Lid for a three-cell AA box in a toy, 60,000 a year. It must need a screwdriver, keep its screws, and carry the switch. Datum: middle of the box's rim; x across, y aft, z up.

- Box: 48 x 57.8 mm, walls 1.5 mm. Each side wall has a finger cut-out from y = 10.5 to 22.5, 7.3 mm deep, which the lid must close.
- Threaded inserts, M2.5: x = ±27.6, y = -1, tops at z = -4.5.
- Screws: M2.5 x 10, with a 1.8 mm neck for 6 mm under the head, then 4 mm of thread.
- Spring contacts along both end walls, a single and a double one on each, with poles at x = 0 and ±14.8, tops at z = -2.15. They must not rise.
- Switch: flange underside at z = 11.7, two 2.2 mm screws at y = -8 and 11.
- Two connector sockets, 7.4 mm wide and 7 mm long, lying at x = ±12 from y = 12 to 19. They are glued, but plugging pushes and pulls along y.

One ABS moulding does all of this: a plate 1.5 mm thick with everything drawn straight up or down, so the mould needs no slides.

For captive screws, each boss has a web 1 mm thick with a 2.2 mm hole. The M2.5 thread is driven through it once, and from then on the 1.8 mm neck slides in it. Below the web is a room 5 mm deep, so the 4 mm of thread can withdraw fully from the insert and still stay with the lid.

Underneath, six lugs end 0.15 mm above the contacts and keep them in their slots. Two tabs fill the finger cut-outs, so no cell can be reached from the side. Each has its cut-out's shape, raised 0.3 mm and trimmed 0.1 mm all round. Raised only, a tab would clear the slanting ends of its cut-out by just 0.04 mm each, which two mouldings cannot be relied on to keep: it could wedge and hold the lid off the rim. With the trim it clears them by 0.14 mm each, and the cut-out's floor by 0.4 mm.

On top, two posts 10.2 mm high carry the switch. A low frame 0.7 mm high surrounds each socket and takes the plug's push and pull along y; side walls 2.8 mm high steady it. The plug acts 2.9 mm above the plate, so the glue must still keep the socket from tipping.

The model, in CadQuery:

```python
"""Battery lid. Shuts in the cells and all four contacts. It carries the switch and two sockets, and is laid aside once they are unplugged.

The brief's datum, the middle of the box's rim, lies at (0, 38, 51.3) here; the axes point the same way.
"""

from math import radians, tan
import cadquery as cq

DRAFT = 1
LEAST_DRAFT = 0.6  # on deep walls
PLAY = 0.2  # with 0.1 more and the trim, the gap under the tabs
TAB_TRIM = 0.1  # all round each tab, so that its slanting ends don't wedge in the cut-out
CLOSE_PLAY = 0.15  # between the lugs and the contacts
WALL = 1.5
SCREW_HOLE = 2.9
SMALL_PILOT = 1.75
PLATE = 2
DECK_Z = 33  # underside of the plate that the box stands on
DECK_TOP = DECK_Z + PLATE
CELL_D = 14.3
CELL_STEP = 14.8
BOX_HALF, BOX_Y, BOX_LENGTH, BOX_TOP = 24, 38, 57.8, 51.3
BOX_FLOOR, LID_TOP = DECK_TOP + WALL, BOX_TOP + WALL
CELL_Z = BOX_FLOOR + CELL_D / 2
LID_SCREWS = (27.6, 37)
SCOOP = [(48.5, BOX_TOP), (49.5, 44), (59.5, 44), (60.5, BOX_TOP)]  # for a finger in each side wall; tabs on the lid fill them
SCOOP_RADIUS = 2
LID_NECK = (1.8, 6)
LID_WEB = (2.2, 1)
LID_BOSS_D = 5.4
INSERT_TOP = LID_TOP - LID_NECK[1]
CONTACT_SIZE = 11
CONTACT_LUG = (4, 1.2)
SWITCH_Y = 39.5
SWITCH_Z = 63
SWITCH_HOLES = 19
SOCKET = (7.4, 5.75, 7)
SOCKET_X, SOCKET_Y = 12, 50


def level(z):
    return cq.Workplane("XY", origin=(0, 0, z))


def pillar(diameter, at, z0, z1, taper):
    """A boss, peg or core pin from z0 to z1, which narrows toward z1."""
    height = abs(z1 - z0)
    end = diameter / 2 - height * tan(radians(taper))
    direction = cq.Vector(0, 0, 1 if z1 > z0 else -1)
    return cq.Workplane(obj=cq.Solid.makeCone(diameter / 2, end, height, cq.Vector(*at, z0), direction))


def pilot(at, mouth, floor, diameter):
    """The drafted hole that a screw forms its thread in."""
    return pillar(diameter + abs(floor - mouth) * tan(radians(LEAST_DRAFT)), at, mouth, floor, LEAST_DRAFT)


def either_side(x, y):
    return [(x, y), (-x, y)]


BAY_HALF = BOX_LENGTH / 2 - WALL  # from the middle to the back of a contact

width, _, length = SOCKET
part = (
    level(BOX_TOP)
    .center(0, BOX_Y)
    .rect(2 * BOX_HALF, BOX_LENGTH)
    .extrude(WALL)
    .edges("|Z")
    .fillet(4)
    .faces(">Z")
    .edges()
    .chamfer(0.7)
)
part = part.union(
    level(BOX_TOP).center(0, LID_SCREWS[1]).slot2D(2 * LID_SCREWS[0] + LID_BOSS_D, LID_BOSS_D).extrude(WALL)
)

# Each boss has room for its screw's thread, drawn right out of the insert
for at in either_side(*LID_SCREWS):
    part = (
        part.union(pillar(LID_BOSS_D, at, BOX_TOP, INSERT_TOP, DRAFT))
        .cut(pillar(SCREW_HOLE + 0.1, at, INSERT_TOP, LID_TOP - LID_WEB[1], DRAFT))
        .cut(level(INSERT_TOP).center(*at).circle(LID_WEB[0] / 2).extrude(LID_TOP - INSERT_TOP))
    )

side_wall = (
    cq.Workplane("XZ", origin=(0, BOX_Y + BOX_LENGTH / 2, 0))
    .polyline([
        (BOX_HALF - WALL + 0.1, BOX_TOP),
        (BOX_HALF - WALL + 0.2, CELL_Z),
        (BOX_HALF - 0.1, CELL_Z),
        (BOX_HALF, BOX_TOP),
    ])
    .close()
    .extrude(BOX_LENGTH)
)
tab = (
    cq.Workplane("YZ")
    .polyline(SCOOP)
    .close()
    .offset2D(-TAB_TRIM, "intersection")
    .extrude(BOX_HALF + 1)
    .edges("|X")
    .edges("<Z")
    .fillet(SCOOP_RADIUS - TAB_TRIM)
    .translate((0, 0, PLAY + 0.1))
    .intersect(side_wall)
)
part = part.union(tab).union(tab.mirror("YZ"))

# A lug over each pole keeps its contact down in the slot
lug_z = CELL_Z + CONTACT_SIZE / 2 + CLOSE_PLAY
part = part.union(
    level(lug_z)
    .center(0, BOX_Y)
    .rarray(CELL_STEP, 2 * BAY_HALF - CONTACT_LUG[1], 3, 2)
    .rect(*CONTACT_LUG)
    .extrude(BOX_TOP + CLOSE_PLAY - lug_z)
)

for y in (SWITCH_Y - SWITCH_HOLES / 2, SWITCH_Y + SWITCH_HOLES / 2):
    part = part.union(pillar(4.9, (0, y), LID_TOP, SWITCH_Z, DRAFT))
    part = part.cut(pilot((0, y), SWITCH_Z, LID_TOP, SMALL_PILOT))

# A pocket for each socket: a low frame takes the plug's push and pull
for at in either_side(SOCKET_X, SOCKET_Y + length / 2):
    frame = (
        level(LID_TOP)
        .center(*at)
        .rect(width + 2.5, length + 2.5)
        .rect(width + 0.1, length + 0.1)
        .extrude(0.7)
    )
    cheeks = (
        level(LID_TOP)
        .center(*at)
        .pushPoints(either_side((width + 1.3) / 2, 0))
        .rect(1.2, length + 2.5)
        .extrude(2.8)
    )
    part = part.union(frame).union(cheeks)

result = part
```
